Power and signal leads enter a drone's hollow arm at its hinged end. Each time the arm folds, by 87 degrees, they slide and bend over the rim of the opening, which is bare metal with the cut edge of a carbon tube just behind it. Protect them there.

The opening is 27 mm in diameter. The first 3 mm of depth are in the metal fitting, and the tube continues behind it at the same bore. The flat face round the opening is 35 mm across. Two leads of 4 mm and one of 2.5 mm pass through, with freedom to shift sideways. The piece must stay put without attention, in damp and dusty air. Six go in each machine, 900 a year in all.

Insulation has to slide on this piece for years, so I choose acetal: it is slippery, takes up little water and doesn't conduct. At 900 a year a plain ring turned from bar needs no mould.

The spigot is 27.08 mm across and 8 mm long. It presses into the 27 mm bore with 0.08 mm of interference, and a small lead-in chamfer starts it straight. It passes the 3 mm of metal and covers the tube's cut edge by another 5 mm. A flange of 30 mm diameter and 2 mm thickness stops it on the flat face.

The bore is 21 mm, which leaves a 3 mm wall and plenty of room for the three leads to shift. Where they bend, the mouth is rounded to a 3 mm radius.

The part in build123d (millimetres):

```python
"""Lead guide. Lines the opening of the arm's metal fitting, where the leads slide as the arm folds; z = 0 is the flat face round the opening, and z points out of the arm."""

import math
from build123d import *

TUBE_D = 30
TUBE_BORE = 27
GUIDE_BORE, GUIDE_FIT, GUIDE_LENGTH, GUIDE_FLANGE, GUIDE_MOUTH = 21, TUBE_BORE + 0.08, 8, 2, 3  # lead guide


def rounded_edges(corners, closed=True):
    """Lines and tangent arcs through corners (point, radius)."""
    stations = []
    for k, (here, radius) in enumerate(corners):
        if not radius:
            stations.append((here, None, here))
            continue
        back, on = (corners[k - 1][0] - here).normalized(), (corners[(k + 1) % len(corners)][0] - here).normalized()
        half = math.radians(back.get_angle(on)) / 2
        reach = radius / math.tan(half)
        stations.append((here + back * reach, here + (back + on).normalized() * (radius / math.sin(half) - radius), here + on * reach))
    edges = []
    for k, (start, middle, end) in enumerate(stations):
        if middle is not None:
            edges.append(Edge.make_three_point_arc(start, middle, end))
        following = stations[(k + 1) % len(stations)][0]
        if (closed or k + 1 < len(stations)) and (following - end).length > 1e-6:
            edges.append(Edge.make_line(end, following))
    return edges


def outline(*corners):
    """A face through corners (x, y) or (x, y, radius)."""
    return Face(Wire(rounded_edges([(Vector(c[0], c[1]), c[2] if len(c) > 2 else 0) for c in corners])))


def turned(*corners):
    """A solid of revolution about z through corners (radius, z)."""
    with BuildPart() as part:
        with BuildSketch(Plane.XZ):
            add(outline(*corners))
        revolve(axis=Axis.Z)
    return part.part


bore, seat = GUIDE_BORE / 2, GUIDE_FIT / 2

result = turned((bore, -GUIDE_LENGTH), (seat - 0.4, -GUIDE_LENGTH), (seat, 0.7 - GUIDE_LENGTH), (seat, 0), (TUBE_D / 2, 0), (TUBE_D / 2, GUIDE_FLANGE), (bore, GUIDE_FLANGE, GUIDE_MOUTH))
```
